Three of these hold a removable front panel to the floor of a laboratory machine, with screws driven from below.

Datum: the corner where the panel's inner face meets the floor's top face.

- Panel: stainless 304, 1 mm thick, upright, 0.5 kg, inner radius 899 mm; no screw or rivet may show in front
- Floor: steel, 1.5 mm, with a 4.5 mm hole centred 7 mm behind the panel's inner face
- Screw: M4 x 6, from below; nobody can hold a nut
- Splashes of dilute acid may reach it
- 3,000 a year

With no hand inside to hold a nut, the clip itself must carry the thread. It is an angle of 304 sheet, the panel's own steel, so the two spot-weld well and neither needs paint.

At 2 mm thickness an M4 thread has nearly three turns, enough for a panel of half a kilogram shared by three screws. The 6 mm screw passes the floor and the whole thread.

The upright leg is 22 mm high, for the welds. The clip is only 16 mm wide: over that width the curved panel departs from flat by 0.04 mm, so the leg needs no curve of its own. The foot reaches 16 mm back.

The hole lies 7 mm from the back of the leg, and its edge is just 1 mm from the bend. A hole made in the flat would be pulled out of round, so it is drilled and tapped after bending.

The part in build123d (millimetres):

```python
"""Panel clip."""

from build123d import *

CLIP_T = 2
CLIP_W = 16
CLIP_HOLE = 7
CLIP_LINE = [(CLIP_T / 2, 22), (CLIP_T / 2, CLIP_T / 2), (16, CLIP_T / 2)]


def folded(line, thickness, radius, plane):
    """The section of a folded sheet about its centre line."""
    with BuildSketch(plane) as section:
        with BuildLine():
            FilletPolyline(line, radius=radius + thickness / 2)
        trace(line_width=thickness)
    return section.sketch


with BuildPart() as clip:
    extrude(folded(CLIP_LINE, CLIP_T, CLIP_T, Plane.YZ), amount=CLIP_W / 2, both=True)
    with Locations((0, CLIP_HOLE, 0)):
        Hole(2)  # M4

result = clip.part
```
